Two beams, one on each side, grip the upper yoke of a 2.85 t dry transformer, hold its coils down and lift it. Positions are from the beam's middle.

- Core: three tie plates present a flat face at 0 and ±560 mm, each with an M12 thread at mid-height. The yoke ends at ±660 mm and may not be drilled.
- M16 studs draw the two beams together.
- Coils: a rubber strip, 60 mm wide, presses on their supports. Its upper face is 85 mm below mid-height, and its outer edge 80 mm from the tie plates' face.
- Welded on top: lifting eyes at ±690 mm, each 100 mm long and 25 mm from the tie plates' face, and along the outer edge a strip with three insulators.
- The core's earth strap needs an M6 screw on top, 280 mm from the middle and 40 mm from the tie plates' face.
- Lifting: twice the weight, so 28 kN a beam.
- 240 a year.

The beam needs an upright back against the core, a ledge below for the coils and one above for the eyes. A channel gives all three: 170 high, 80 deep and 1,540 long, laser cut and folded from 8 mm S235, then painted.

The stud holes lie at ±690, two at each end, 82 apart. A stud's edge is then 22 beyond the yoke's end, so the core needs no holes. The lower flange, 80 deep, just covers the rubber strip.

In lifting, each eye pulls 14 kN at 690, and the load hangs on three tie bolts with 9.3 kN each. In the middle this bends the beam with 14 × 0.69 − 9.3 × 0.56 = 4.4 kN m. With about 120,000 mm³ that is 37 MPa. The M12 holes sit at mid-height, where bending stress is nil.

The back is worked harder beside each eye, which pulls 21 mm outside the back's middle: 14 × 21 = 294 N m. Over some 142 mm of back (the eye's 100, and 21 to each side), with 1,515 mm³, that is 194 MPa, and the pull itself adds 12. With upright slings these 206 MPa stay under the 235 at which S235 yields. Slings that lean inward bend the back further, as the eye's hole is 46 mm above the flange's middle: at 4° they add 14 × 0.07 × 46 = 45 N m, or 30 MPa, and the back yields. So the transformer must hang from a lifting frame with four upright slings, never from a single hook.

The M6 thread uses the flange's full 8 mm. The thread and the strap's seat round it are masked from the paint, so that the core is truly earthed. Both beams have it, so that they are one piece, though only one is used.

CAD program (FreeCAD, mm):

```python
"""Upper clamp."""

import FreeCAD as App
import Part
from FreeCAD import Vector

RIGHT = Vector(1, 0, 0)
DOWN = Vector(0, 0, -1)


def row(count, pitch, middle=0):
    return [middle + (i - (count - 1) / 2) * pitch for i in range(count)]


CLEAR = {6: 6.6, 8: 9, 10: 11, 12: 13.5, 16: 17.5}
LIMB_PITCH = 560
LIMB_YS = row(3, LIMB_PITCH)
CLAMP_L = 1540
CLAMP_H = 170
CLAMP_W = 80
CLAMP_T = 8
CLAMP_BOLTS = [(y, z) for y in row(2, 1380) for z in row(2, 82)]
CORE_EARTH = (40, LIMB_PITCH / 2, CLAMP_H / 2)


def rounded_block(x, wide, deep, length, radius):
    """A block from x to x + deep, its two long edges at x rounded."""
    block = Part.makeBox(deep, length, wide, Vector(x, -length / 2, -wide / 2))
    edges = [e for e in block.Edges
             if abs(e.CenterOfMass.x - x) < 1e-4 and abs(e.CenterOfMass.y) < 1e-4]
    return block.makeFillet(radius, edges)


def channel(wide, deep, thick, radius, length):
    """A folded U: its back lies on x = 0, its legs reach x = deep."""
    outside = rounded_block(0, wide, deep, length, radius + thick)
    inside = rounded_block(thick, wide - 2 * thick, deep - thick, length, radius)
    return outside.cut(inside)


def holes(d, places, way, depth):
    return [Part.makeCylinder(d / 2, depth, Vector(*p), way) for p in places]


def clamp_channel():
    body = channel(CLAMP_H, CLAMP_W, CLAMP_T, 10, CLAMP_L)
    bolts = holes(CLEAR[16], [(0, y, z) for y, z in CLAMP_BOLTS], RIGHT, CLAMP_T)
    limbs = holes(CLEAR[12], [(0, y, 0) for y in LIMB_YS], RIGHT, CLAMP_T)
    return body.cut(bolts + limbs)


result = clamp_channel().cut(holes(6, [CORE_EARTH], DOWN, CLAMP_T)).removeSplitter()
Part.show(result)
```
